Design the coloured eye of a tin figure; each figure has two, so 60,000 are needed a year. The eye lies on a flat seat, which is the datum; its radius is 10.4 mm, but only 9 mm to either side, where the figure curves away. A black ring is fixed over it and is all that holds it: the ring's hole has a radius of 6.8 mm, the underside of its lip is 0.25 mm above the seat, its cavity reaches out to 9.85 mm, and its top is 2.3 mm high. The eye should bulge visibly through the ring. It carries no load except a fingertip, indoors.

The ring can hold the eye if a flat brim runs under its lip, so the eye needs no tabs of its own. The gap there is 0.25 mm, and that sets the gauge: 0.25 mm DC01, blanked, domed in two strokes and trimmed round the brim. It is painted blue all over, and the ring gives the colour its clean edge.

The dome is 6.7 mm in radius at its foot, 0.1 mm inside the ring's hole, so it centres itself. It rises to 3 mm, which puts it 0.7 mm above the ring. The brim goes out to 8.8 mm. That is 2 mm more than the hole, so the eye cannot slip out, and still 1 mm short of the cavity's wall, so trimming need not be exact.

CAD program (CadQuery, mm):

```python
"""Eye."""

from math import sqrt
import cadquery as cq

TIN = 0.25  # gauge of the sheet
EYE_R, EYE_DOME_R, EYE_H = 8.8, 6.7, 3

ball = (EYE_DOME_R ** 2 + (EYE_H - TIN) ** 2) / (2 * (EYE_H - TIN))


def on_ball(inset, z):
    return (sqrt((ball - inset) ** 2 - (ball - EYE_H + z) ** 2), z)


eye = (
    cq.Workplane("XZ")
    .moveTo(0, EYE_H)
    .threePointArc(on_ball(0, EYE_H / 2), on_ball(0, TIN))
    .lineTo(EYE_R, TIN)
    .lineTo(EYE_R, 0)
    .lineTo(*on_ball(TIN, 0))
    .threePointArc(on_ball(TIN, EYE_H / 2), (0, EYE_H - TIN))
    .close()
    .revolve(360, (0, 0, 0), (0, 1, 0))
)

result = eye
```
